- Large gear of the first stage in a robot's base drive. It passes the motor's torque to a hollow reducer, and cables run up through its middle.
- Datum: gear axis and lower face.
- Pinion: module 2.5, 24 teeth, 20° pressure angle, centre distance 165 mm. The stage ratio is 4.5.
- Reducer input: spigot 135.96 mm across and 20 mm high, above a shoulder 176 mm across, with six M8 threads on a 158 mm circle.
- Room: 285 mm across and 34 mm high, screw heads included.
- Torque at the pinion: 30 N m rated, 76 N m peak. The gear turns at up to 780 rpm, in grease.
- Tooth flanks cannot be ground after hardening.
- 200 a year.

A ratio of 4.5 on 24 teeth gives 108 teeth. The pitch diameter is 270 mm and the tips reach 275 mm, inside the room.

At peak the tooth force is 76 / 0.03 = 2,530 N. On a 20 mm face that gives about 2,530 / (20 × 2.5 × 0.45) = 112 MPa at the root, low for case-hardened 16MnCr5. The hard case is there for wear.

The blank is turned from a ring, drilled, hobbed and hardened. Hardening moves the teeth and the flanks can't be corrected, so each tooth is cut 0.1 mm thin to keep the mesh from binding. The bore can be ground. It is finished to 136 mm and centres the gear on the spigot.

Six 9 mm holes take the M8 screws, with 6.5 mm of metal left between hole and bore. The body is a plain flat ring, which leaves 14 mm above it for the screw heads.

The model, in CadQuery:

```python
"""Centre gear."""

import math
import cadquery as cq

LEAD_IN = 0.5
CLEAR = {3: 3.4, 4: 4.5, 5: 5.5, 6: 6.6, 8: 9, 10: 11, 12: 13.5, 16: 17.5, 20: 24}


def polar(radius, angle, centre=(0, 0)):
    return centre[0] + radius * math.cos(math.radians(angle)), centre[1] + radius * math.sin(math.radians(angle))


def circle_of(d, count, start=0, centre=(0, 0)):
    return [polar(d / 2, start + 360 * k / count, centre) for k in range(count)]


J1_MODULE, J1_TEETH = 2.5, (24, 108)
CENTRE_GEAR_W = 20
CENTRE_GEAR_SCREWS = circle_of(158, 6)

GEAR_BACKLASH = 0.1  # off the teeth of each spur gear: 0.04 module a pair is left when both have moved in hardening


def half_gap(module, teeth, r, backlash):
    """Half the angle between two 20 degree involute teeth at a radius, in radians."""
    pitch = module * teeth / 2
    roll = lambda radius: math.acos(min(pitch * math.cos(math.radians(20)) / radius, 1))
    return (math.pi * module / 2 + backlash) / (2 * pitch) + math.tan(roll(r)) - roll(r) - math.tan(roll(pitch)) + roll(pitch)


def tooth_gap(module, teeth, backlash):
    """Half a gap, as (radius, angle): the root, then three points of the flank."""
    pitch = module * teeth / 2
    base, root, tip = pitch * math.cos(math.radians(20)), pitch - 1.25 * module, pitch + 1.15 * module
    return [(r, half_gap(module, teeth, r, backlash)) for r in (root, max(base, root + 0.1 * module), pitch, tip)]


def spur_gaps(module, teeth, width, backlash=GEAR_BACKLASH):
    """The gaps of a spur gear about z; a tooth points along +x."""
    half = tooth_gap(module, teeth, backlash)
    right, left = ([polar(r, 180 / teeth + sign * math.degrees(a)) for r, a in half] for sign in (-1, 1))
    gap = (
        cq.Workplane("XY")
        .moveTo(*right[0])
        .lineTo(*right[1])
        .threePointArc(right[2], right[3])
        .lineTo(*left[3])
        .threePointArc(left[2], left[1])
        .lineTo(*left[0])
        .close()
        .extrude(width)
        .val()
    )
    gaps = [gap.rotate(cq.Vector(0, 0, 0), cq.Vector(0, 0, 1), 360 * k / teeth) for k in range(teeth)]
    return cq.Workplane(obj=cq.Compound.makeCompound(gaps))


def tip_d(module, teeth):
    return module * (teeth + 2)


module = J1_MODULE
teeth = J1_TEETH[1]

gear = (
    cq.Workplane("XY")
    .circle(tip_d(module, teeth) / 2)
    .circle(136 / 2)
    .extrude(CENTRE_GEAR_W)
    .edges("%CIRCLE")
    .chamfer(LEAD_IN)
    .faces(">Z")
    .workplane(origin=(0, 0, CENTRE_GEAR_W))
    .pushPoints(CENTRE_GEAR_SCREWS)
    .hole(CLEAR[8])
)

result = gear.cut(spur_gaps(module, teeth, CENTRE_GEAR_W))
```
